An optical encoder sits on the rear end of a motor shaft. Your part joins its glass disc and its bearings to that shaft, and must come off again for service.

Count from the shaft's rear shoulder, which is 14 mm across.
- Shaft stub: 7.98 mm diameter, 16 mm long, M4 thread in its end.
- Two ball bearings, 12 mm bore, lie at 4.8 to 9.8 and 10.0 to 15.0 mm. Their inner rings are 14.9 mm outside and are glued on under 20 N, pushed toward a stop at the rear.
- Glass disc: bore 12.05 mm, outside 26 mm, 1 mm thick, front face at 17.5 mm. It is glued and is read from behind at 10.7 mm radius.
- From 15 mm on, the bearing carrier leaves a 30 mm bore.

Speed reaches 3,000 rpm. We make 10,000 encoders a year.

Disc and bearings must share one axis, so the hub is a single turned piece. Bore and bearing seat are cut in one chucking. Stainless 303 turns well and needs no plating that would upset the fits.

The seat is 11.98 mm for the glued bearings and the bore 8 mm on the 7.98 mm stub, which leaves a 2 mm wall. At 15 mm a shoulder of 14.5 mm diameter stops the rear inner ring and stays clear of its seal. A flange, 20 mm across and 1.5 mm thick, then gives the glass a flat seat at 17.5 mm, and a short 11.98 mm spigot behind it takes the disc's bore.

The hub is 19 mm long and closed by a 2.5 mm floor with a 4.5 mm hole. One M4 screw through it clamps the hub. The floor stays 0.5 mm off the stub's end, so the clamping force goes to the shaft's shoulder and squares the hub there.

The model, in CadQuery:

```python
"""Encoder hub."""

import cadquery as cq

SMALL_EDGE = 0.3
M4_HOLE = 4.5
ENCODER_BEARING = (12, 21, 5, 14.9)
STUB_D = 8
STUB_Z = -175.5
ENCODER_Z = -179.3
ENCODER_L = 17.1
ENCODER_ROOM = (30, 11.2)
CODE_DISC = (26, 1)
SENSOR_H, SENSOR_GAP = 0.9, 1.5  # the sensor allows 0.5 more or less, and 0.4 sideways
CODE_DISC_AT = ENCODER_L - SENSOR_H - SENSOR_GAP - CODE_DISC[1]
ENCODER_HUB_L, ENCODER_HUB_FLOOR, ENCODER_FLANGE, SLIP = 19, 2.5, (20, 1.5), 0.02


def half_section(*points):
    """An outline of (radius, z) points, to be revolved about Z."""
    return cq.Workplane("XZ").polyline(points).close()


def encoder_hub_outline():
    """From the end that meets the shaft's shoulder rearward, as (radius, length)."""
    r, lead = (ENCODER_BEARING[0] - SLIP) / 2, STUB_Z - ENCODER_Z
    shoulder, seat = lead + ENCODER_ROOM[1], lead + CODE_DISC_AT
    abutment, flange = ENCODER_BEARING[3] / 2 - 0.2, ENCODER_FLANGE[0] / 2
    return [(r - SMALL_EDGE, 0), (r, SMALL_EDGE), (r, shoulder), (abutment, shoulder), (abutment, seat - ENCODER_FLANGE[1]), (flange, seat - ENCODER_FLANGE[1]),
            (flange, seat), (r, seat), (r, ENCODER_HUB_L - SMALL_EDGE), (r - SMALL_EDGE, ENCODER_HUB_L)]


floor = ENCODER_HUB_L - ENCODER_HUB_FLOOR
hub = half_section((STUB_D / 2 + SMALL_EDGE, 0), *encoder_hub_outline(), (M4_HOLE / 2, ENCODER_HUB_L), (M4_HOLE / 2, floor),
                   (STUB_D / 2, floor), (STUB_D / 2, SMALL_EDGE)).revolve(360, (0, 0, 0), (0, 1, 0))

result = hub
```
